A starter battery sits between two cross beams of a generator skid, and needs something to stand on.

- Battery: 175 across, 353 along, 190 high, 25 kg. Its base is 14 mm above the beams' lower edges.
- Beams: upright steel faces 415 apart along the battery's length, 90 high. The battery is midway between them.
- A clamp at each end is bolted down to a boss 20 across, 188.5 from the battery's middle, which stands on this part.
- Room: a side rail is 100 mm from the battery's centreline; a fuel tank's lid lies 3 mm below the beams' lower edges.
- Load: 2 g when the skid is set down hard, 490 N.
- Outdoor air, some damp; 400 a year.

With beams at both ends, the simplest support is a channel that spans the gap and is welded to their faces. It is laser-cut from 4 mm S235 and folded twice, 415 long.

Inside it is 183 wide, 4 mm more than the battery at each side. That 4 mm is also the inside radius of the folds, so the case stands on flat floor and not on the bends. Outside it measures 191, which clears the side rail by 4.5 mm.

The sides rise 50 mm. They keep the battery from sliding across and stiffen the floor: 490 N over 415 mm give 25 N m, and on a section modulus of about 5,500 mm³ less than 5 MPa.

Beyond each end of the battery 31 mm of floor remain, enough for the 20 mm clamp bosses. The underside stays 13 mm above the tank.

The model, in CadQuery:

```python
"""Battery tray."""

import cadquery as cq

BEAM_W = 140
ENGINE_BEAM = 2150
COOLER_BEAM = 2705
BATTERY = (175, 353, 190)

half, end = BATTERY[0] / 2 + 8, (COOLER_BEAM - ENGINE_BEAM - BEAM_W) / 2
t = 4  # sheet thickness, also the inside bend radius

tray = (
    cq.Workplane("XZ", origin=(0, end, 0))
    .polyline([
        (-half, 50), (-half, 0), (half, 0), (half, 50),
        (half - t, 50), (half - t, t), (-half + t, t), (-half + t, 50),
    ])
    .close()
    .extrude(2 * end)
)

# Inside of the bends, then the outside
tray = tray.edges("|Y").edges("<<Z[1]").fillet(t)
tray = tray.edges("|Y").edges("<Z").fillet(2 * t)

result = tray
```
